After a laser tube has been pumped out and filled, its filling port must be shut for good. Please design what remains on that port.

The port is a glass pip on the side of the tube, 4 mm outside and 2 mm inside, with an expansion of 3.3 × 10⁻⁶ per K. Its end face is the datum. Pumping and filling go through your part first, so it has to begin as an open passage to the pump. Afterwards it holds helium and neon at about 4 mbar against 1 bar of air, day and night for the life of the tube. No cement, grease or rubber may touch the gas.

In the finished head a metal bracket stands 15 mm beyond the datum, square to the pip. The head works in rooms of 0 to 40 °C and is shipped in a case that may see 15 g. One is needed for each of 1,000 tubes a year.

A valve or plug would need a seal that leaks or gives off vapour. Instead a glass tube is fused to the pip, connected to the pump, and melted off after filling. The wall closes on itself and becomes one piece with the vessel.

It is borosilicate 3.3, like the pip, so the joint cools without cracking; the glass is annealed. Outside and bore continue the pip's 4 and 2 mm, which leaves no step at the joint.

What stays is 6 mm long: 4 mm of straight tube, then a round dome. The straight part keeps the melting-off flame away from the first joint. The bracket remains 9 mm away.

The dome keeps the full 1 mm wall. Air pressure puts only 0.1 MPa × 2/1 = 0.2 MPa on the straight wall, in compression. A round end also avoids the bending that a flat one would see.

The part in OpenSCAD (millimetres):

```openscad
// Pumping stem. What stays on the pip when the filled tube is melted off the pump.

$fn = 96;

PIP_D = 4;
PIP_WALL = 1;
TIP_LENGTH = 6;

eps = 0.01;

// Straight tube outline with a round end, open end at y = -below
module outline(radius, below = 0) {
    straight = TIP_LENGTH - PIP_D / 2;
    translate([-radius, -below])
        square([2 * radius, straight + below]);
    translate([0, straight])
        circle(radius);
}

module stem() {
    rotate_extrude()
        intersection() {
            difference() {
                outline(PIP_D / 2);
                outline(PIP_D / 2 - PIP_WALL, below = eps);
            }
            // half section, right of the axis
            translate([0, -eps])
                square([PIP_D, TIP_LENGTH + 2 * eps]);
        }
}

stem();
```
